- Fixed half of the coupling that holds a drone's removable right rear rotor arm.
- Datum: the end face of a 28 x 25 mm aluminium cross tube, on its axis; outward is positive. The part is glued into the tube, and an M3 bolt crosses both at -26, level, fore and aft.
- The arm's end is 33.96 mm across. It reaches in to 10.2, and its 37.5 mm flange seats at 34. A ring nut, M40 x 1.5, draws it in.
- Two 3 mm dowels on the arm reach in to 2.2, on a 13.5 mm radius: one at the top, one 115 degrees anticlockwise seen from outside. Other arms have other angles and must not fit.
- A connector sits inside: body 20.9 mm, 14 long, with a 23.6 x 1 mm collar and a 2 mm peg at the bottom of the same radius, which stands 3 mm past the collar. The pins of the arm's plug reach in to 4.2.
- Load: 73 N upward at 363.
- Outdoors, coupled and uncoupled often. 150 a year.

The rotor bends the socket with 73 N x 363 mm = 26.5 N·m. The weakest part is the shank in the cross tube. The connector needs a 21 mm bore and the tube allows 24.7 mm outside with room for glue, which leaves 706 mm³ of section modulus and 38 MPa. 6061 carries that easily, and almost every surface is round, so I turn it in one piece.

The shank is 35 mm long, which takes the cross bolt at 26 mm with metal beyond it. The head is 40 mm across and 34 long, bored to 34 mm for the arm. Its thread covers the outer 14 mm, behind a relief groove where the tool runs out.

An 8 mm floor stops the connector's collar. It also holds the dowel holes, 3.1 mm across and 6.3 deep, at 0 and 115 degrees only, so any other arm stops before its plug can touch.

The model, in FreeCAD:

```python
"""Rear socket."""

import math
import FreeCAD as App
import Part
from FreeCAD import Vector

REAR_ROOT = 92
CROSS_BOLT_X = 66
RAW_PLAY = 0.3  # of a bonded seat in or on a tube that isn't machined
HEAD_D = 40
HEAD_L = 34
HEAD_FLOOR = 8
THREAD_FROM = 20
FERRULE_D = 34
FERRULE_FLOOR = 4
SHANK_D, SHANK_BORE, REAR_SHANK = 25, 21, 35
DOWEL_R, DOWEL_HOLE = 13.5, 6.3
ARM_CODES = {("front", 1): 50, ("front", -1): 80, ("rear", 1): 115, ("rear", -1): 150}  # angle between an arm's two dowels, so that it fits its own place only
PLUG_PEG = (2, 3)


def bore(at, way, d, depth):
    """The room of a hole that is drilled from that point."""
    return Part.makeCylinder(d / 2, depth, Vector(*at), Vector(*way))


def polar(r, angle):
    return r * math.cos(math.radians(angle)), r * math.sin(math.radians(angle))


def turned(profile):
    """A piece of revolution about z from its (radius, z) corners."""
    points = [Vector(r, 0, z) for r, z in profile]
    face = Part.Face(Part.makePolygon(points + points[:1]))
    return face.revolve(Vector(0, 0, 0), Vector(0, 0, 1), 360)


def socket_profile(shank):
    """The fixed half of a coupling: a hollow shank, and a head with an M40 x 1.5 thread."""
    r, head, seat, inner = (SHANK_D - RAW_PLAY) / 2, HEAD_D / 2, FERRULE_D / 2, SHANK_BORE / 2
    relief = [(head, THREAD_FROM - 4), (head - 1.2, THREAD_FROM - 4), (head - 1.2, THREAD_FROM), (head, THREAD_FROM)]
    return [
        (inner + 0.5, -shank), (r - 0.5, -shank), (r, -shank + 0.5), (r, 0),
        (head - 1, 0), (head, 1), *relief, (head, HEAD_L - 1), (head - 1, HEAD_L),
        (seat + 0.5, HEAD_L), (seat, HEAD_L - 0.5), (seat, HEAD_FLOOR),
        (inner, HEAD_FLOOR), (inner, -shank + 0.5),
    ]


def dowel_places(*codes):
    """One dowel stands at the top of every coupling; these stand so many degrees round from it."""
    return [polar(DOWEL_R, 90 + angle) for angle in (0, *codes)]


def socket_holes(which, side):
    """(point, direction, diameter, depth) of the holes that are drilled in a socket, drawn for the right one."""
    dowels = [((*at, HEAD_FLOOR), (0, 0, -1), 3.1, DOWEL_HOLE) for at in dowel_places(ARM_CODES[which, side])]
    peg = ((0, -DOWEL_R, HEAD_FLOOR), (0, 0, -1), PLUG_PEG[0] + 0.1, FERRULE_FLOOR)
    cross = ((SHANK_D / 2, 0, CROSS_BOLT_X - REAR_ROOT), (-1, 0, 0), 3.1, SHANK_D + 1)
    return [*dowels, peg, cross]


which = "rear"
side = 1

piece = turned(socket_profile(REAR_SHANK))
piece = piece.cut([bore(*hole) for hole in socket_holes(which, side)])

result = piece
Part.show(result)
```
